- The body-side half of a folding joint in a drone's arm.
- Datum: on the arm's axis, x outward, z up; the pivot is vertical at x = 0, y = -28.
- Inner arm: 40 mm aluminium tube, 3 mm wall, ending at x = -9.
- Outer arm: 40 mm tube from x = 8. It must lie without play when straight, and it folds 137 degrees clockwise from above.
- The moving half's knuckle has radius 7.5 mm and height ±16.8 mm, with a 1 mm washer at each end, on an M5 bolt. Its half shell fills the -y side from x = 5.6 to 42.
- A locking collar screws over both shells: thread 51 x 6 on a 48 mm root, x = 8 to 28; cone from 48 mm at x = 32 to 46.2 mm at x = 42.
- A stowage clip bears on a face at y = 26.5, with two screws at z = ±14.
- A 10 mm cable passes through.
- Load: 150 N upward at x = 380.
- Spray and dust. 12,000 a year.

At 12,000 a year this shape belongs in a mould. PA6-GF30 gives the stiffness, and the tube socket is milled afterwards because moulding alone will not hold its 0.15 mm play.

The sleeve is 45 mm outside and grips 58 mm of the inner tube. About its middle the load makes 63 N·m, or roughly 1.6 kN at each end. Eight radial M3 screws hold the tube.

Two 8 mm lugs straddle the knuckle and have seats for flanged bushes. Pockets in lugs, web and flange avoid thick lumps that would sink.

Past the flange a half shell on the +y side carries its half of thread and cone. Its bed is 39.92 mm, slightly under the tube, so the tube seats without play and stops the unfolding. If this shell took all 56 N·m at the flange, its stress would be 20 MPa.

CAD program (CadQuery, mm):

```python
"""Fixed hinge half."""

import math
import cadquery as cq

DRAFT = 1  # moulded walls
RIB_DRAFT = 0.6  # ribs and cores
FIT = 0.15  # play of a tube in its socket; the tubes are precision-drawn or ground, within 0.1
LEAD = 0.6  # lead-in chamfers
CLOSE_M3 = 3.2  # fine series, for the screws that clock an arm
PILOT = 2.4  # for 2.9 tapping screws
ARM_D = 40  # outside diameter of both tubes
PIVOT_Y = -28
SLEEVE_D, SLEEVE_X = 45, -67
FOLD = 136.8  # the outer tube then lies in the next arm's clip
INNER_END, OUTER_START = -9, 8
HINGE_BORE = 33.6
SLEEVE_SCREWS, SLEEVE_SEAT = (-55, -25), 23
FLANGE_X, FLANGE_Y, FLANGE_Z, FLANGE_STEP = 5.5, 26.5, 26, 2
LUG_Z = 18
LUG = [(5.5, -16), (7.5, -21), (7.5, -33), (4.5, -36.5), (-16, -36.5), (-19, -33.5), (-19, -25), (-5.5, -3)]
LUG_POCKETS = [[(-16.5, -34), (-6.5, -34), (-8, -29.5), (-16.5, -29.5)], [(-16.5, -27.5), (-8, -27.5), (-6.5, -23.5), (-12.5, -19.5), (-16.5, -25.5)],
               [(-11.3, -17.7), (-5, -22), (-2, -20.5), (-5.5, -8.5)], [(0, -20), (3.3, -20.5), (3.3, -8.5), (-3.3, -8.5)]]
FLANGE_POCKETS = [(1, 11.2, 9), (16.8, 22.2, 7), (18.8, 22.2, -6)]  # z from, z to, y of the floor
WEB_POCKETS = [(1.2, 6.7), (9, 16.5)]
KNUCKLE_R = 7.5
LOCK_THREAD = dict(root=48, crest=51, pitch=6, land=1.6)  # coarse, right-handed, with flanks of 60 degrees
THREAD_X = (8, 28)
CONE_X, TONGUE_X, CONE_D = 32, 42, 46.2  # the collar wedges both halves together on this cone
BED_GRIP = 0.08  # the tongue's bed is so much smaller than the tube
BUSH_D = 8
BUSH_L = FLANGE_Z - LUG_Z
BUSH_FLANGE = (11, 1)
CLIP_T = 4.5
CLIP_SCREW_Z = 14

ORIGIN = cq.Location()
ALONG_X = cq.Location(cq.Plane.named("YZ"))  # sketch in (y, z), height along +x
ALONG_Y = cq.Location(cq.Plane.named("ZX"))  # sketch in (z, x), height along +y


def tan(angle):
    return math.tan(math.radians(angle))


def turn_x(angle):
    return cq.Location((0, 0, 0), (1, 0, 0), angle)


def turn_z(angle):
    return cq.Location((0, 0, 0), (0, 0, 1), angle)


def oblong(x0, x1, y0, y1):
    return [(x0, y0), (x1, y0), (x1, y1), (x0, y1)]


def inset(points, by):
    """The polygon with every side moved inward, counter-clockwise."""
    corners = [cq.Vector(*p) for p in points]
    if sum(a.cross(b).z for a, b in zip(corners, corners[1:] + corners[:1])) < 0:
        corners.reverse()
    normals = [cq.Vector(0, 0, 1).cross(b - a).normalized() for a, b in zip(corners, corners[1:] + corners[:1])]
    moved = [c + (m + n) * (by / (1 + m.dot(n))) for c, m, n in zip(corners, normals[-1:] + normals, normals)]
    return [(p.x, p.y) for p in moved]


def prism(points, z0, z1, draft=0, place=ORIGIN):
    """A polygon at z0, drawn to z1 and narrowing by the draft."""
    return (
        cq.Workplane(cq.Plane(place))
        .workplane(offset=z0)
        .polyline(inset(points, 0))
        .close()
        .workplane(offset=z1 - z0)
        .polyline(inset(points, abs(z1 - z0) * tan(draft)))
        .close()
        .loft(ruled=True)
    )


def turned(profile, place=ORIGIN):
    """A profile of (radius, height), revolved about the place's normal."""
    body = cq.Workplane("XZ").polyline(inset(profile, 0)).close().revolve(360, (0, 0, 0), (0, 1, 0))
    return cq.Workplane(obj=body.val().moved(place))


def peg(d, z0, z1, draft=0, at=(0, 0), place=ORIGIN):
    """A round boss or core pin of diameter d at z0, narrowing toward z1."""
    profile = [(0, z0), (d / 2, z0), (d / 2 - abs(z1 - z0) * tan(draft), z1), (0, z1)]
    return turned(profile, place * cq.Location((*at, 0)))


def coils(thread, start, turns, place):
    """The ridge of a thread, which runs up from +x at the height start."""
    pitch, foot, crest, land = thread["pitch"], thread["root"] / 2 - 0.3, thread["crest"] / 2, thread["land"] / 2
    base = land + (crest - foot) * tan(30)
    coil = (
        cq.Workplane("XZ")
        .polyline([(foot, -base), (crest, -land), (crest, land), (foot, base)])
        .close()
        .sweep(cq.Wire.makeHelix(pitch, pitch, foot), isFrenet=True)
        .val()
    )
    return [cq.Workplane(obj=coil.moved(place * cq.Location((0, 0, start + k * pitch)))) for k in range(turns)]


def joined(parts):
    whole = parts[0]
    for part in parts[1:]:
        whole = whole.union(part)
    return whole


def tube_bore(d, mouth, floor, place, outside=2):
    """A socket for a tube, with its lead-in."""
    r = (d + FIT) / 2
    return turned([(0, mouth - outside), (r + LEAD, mouth - outside), (r + LEAD, mouth), (r, mouth + LEAD), (r, floor), (0, floor)], place)


SLEEVE_SEATS = [cq.Location((x, 0, 0)) * turn_x(angle) * cq.Location((0, 0, SLEEVE_SEAT)) for x in SLEEVE_SCREWS for angle in (0, 90, 180, 270)]
CLIP_SEATS = [cq.Location((0, FLANGE_Y + CLIP_T, z)) * ALONG_Y for z in (CLIP_SCREW_Z, -CLIP_SCREW_Z)]
PIVOT = (0, PIVOT_Y)


def both_ways(points, half, draft=RIB_DRAFT):
    """A block drafted to both sides of its parting."""
    return prism(points, 0, half, draft).union(prism(points, 0, -half, draft))


def threaded_shell():
    """Half of the threaded, coned nose that the collar screws onto, on the +y side of the arm."""
    root, pitch, (first, last) = LOCK_THREAD["root"] / 2, LOCK_THREAD["pitch"], THREAD_X
    away = 180  # each coil begins on the side that is cut away
    place = ALONG_X * turn_z(away)
    shell = turned([(0, 0), (root, 0), (root, CONE_X), (CONE_D / 2, TONGUE_X), (0, TONGUE_X)], place)
    window = prism(oblong(first, last, 0, 30), -30, 30)
    for coil in coils(LOCK_THREAD, first - pitch + pitch * away / 360, 4, place):
        shell = shell.union(coil.intersect(window))
    return shell.intersect(prism(oblong(-1, TONGUE_X + 1, 0, 30), -30, 30))


def between_lugs(x0, x1):
    """The room between the hinge's lugs, which widens toward its open side."""
    return prism(oblong(0.1 - LUG_Z, LUG_Z - 0.1, x0, x1), -5, -100, -RIB_DRAFT, ALONG_Y)


def bush_seats(half):
    """The pivot's bore, with a seat for a bush and a recess for its flange at each end."""
    r, (flange, t), floor = BUSH_D / 2, BUSH_FLANGE, half - BUSH_L - 0.5
    profile = [(0, 0), (r - 0.8, 0), (r - 0.5, floor), (r, floor), (r, half - t), (flange / 2 + 0.15, half - t), (flange / 2 + 0.15, half + 0.5), (0, half + 0.5)]
    return [turned(profile, cq.Location((*PIVOT, 0)) * turn_x(angle)) for angle in (0, 180)]


def tongue_core():
    """The outer tube's bed in the fixed half, without play; between the lugs it runs on toward the flange."""
    bed = peg(ARM_D - BED_GRIP, FLANGE_X + 0.5, TONGUE_X + 1, place=ALONG_X)
    for way in (1, -1):
        bed = bed.cut(prism(oblong(0, OUTER_START - 0.3, -30, 30), way * (LUG_Z - 0.5), way * 30))
    return bed


r, back = SLEEVE_D / 2, min(x for x, y in LUG)
heel = [(cq.Location((*PIVOT, 0)) * turn_z(-FOLD) * cq.Location((x, -KNUCKLE_R - 0.6, 0))).toTuple()[0][:2] for x in (-2, 30)]  # stays clear of the folded knuckle
fork = (
    prism([*heel, (20, -50), (20, -6), (-0.7, -6), (-1, -19.5)], -30, 30)
    .union(peg(2 * KNUCKLE_R + 0.8, -30, 30, at=PIVOT))
    .intersect(between_lugs(-40, 40))
)

pockets = []
for way in (1, -1):
    pockets += [prism(pocket, way * (FLANGE_Z + 1), way * (LUG_Z + 2.5), DRAFT) for pocket in LUG_POCKETS]
    pockets += [prism(oblong(way * low, way * high, -3, 3), FLANGE_Y + 1, deep, RIB_DRAFT, ALONG_Y) for low, high, deep in FLANGE_POCKETS]
    pockets += [prism(oblong(way * low, way * high, back + 2.5, -3.2), -40, -6, RIB_DRAFT, ALONG_Y) for low, high in WEB_POCKETS]
pockets = joined(pockets).cut(
    turned([(0, -30), (r + 0.2, -30), (r + 0.2, -7.5), (HINGE_BORE / 2 + 1.8, -6), (HINGE_BORE / 2 + 1.8, 10), (0, 10)], ALONG_X)
)

# the flange is lower toward the clip
step = (
    cq.Workplane("YZ")
    .polyline([(2, FLANGE_Z + 1), (13, FLANGE_Z - FLANGE_STEP), (FLANGE_Y + 1, FLANGE_Z - FLANGE_STEP), (FLANGE_Y + 1, FLANGE_Z + 1)])
    .close()
    .extrude(FLANGE_X, both=True)
    .edges(cq.selectors.NearestToPointSelector((0, 13, FLANGE_Z - FLANGE_STEP)))
    .fillet(20)
)
flange = both_ways([(FLANGE_X, FLANGE_Y), *LUG, (-FLANGE_X, FLANGE_Y)], FLANGE_Z).cut(step).cut(step.mirror("XY"))  # flange and lugs

half = (
    turned([(0, SLEEVE_X), (r + 0.5, SLEEVE_X), (r + 0.5, SLEEVE_X + 2), (r, SLEEVE_X + 3), (r, 0), (0, 0)], ALONG_X)
    .union(flange)
    .union(both_ways(oblong(back, 0, PIVOT_Y, -8), LUG_Z))  # web
    .union(threaded_shell())
)
for seat in SLEEVE_SEATS:
    half = half.union(peg(7.5, 0, -3, -5, place=seat))
for way in (1, -1):
    half = half.union(peg(13, way * (r + 1.5), 0, -5, (sum(SLEEVE_SCREWS) / 2, 0)))

half = (
    half.cut(fork)
    .cut(pockets)
    .cut(tube_bore(ARM_D, SLEEVE_X, INNER_END, ALONG_X))
    .cut(peg(HINGE_BORE, INNER_END - 1, OUTER_START, DRAFT, place=ALONG_X))
    .cut(tongue_core())
)
for seat in SLEEVE_SEATS:
    half = half.cut(peg(CLOSE_M3, 1, -6, place=seat))
for seat in CLIP_SEATS:
    half = half.cut(peg(PILOT + 0.1, 0, -CLIP_T - 13, RIB_DRAFT, place=seat))
for bush_seat in bush_seats(FLANGE_Z):
    half = half.cut(bush_seat)

result = half
```
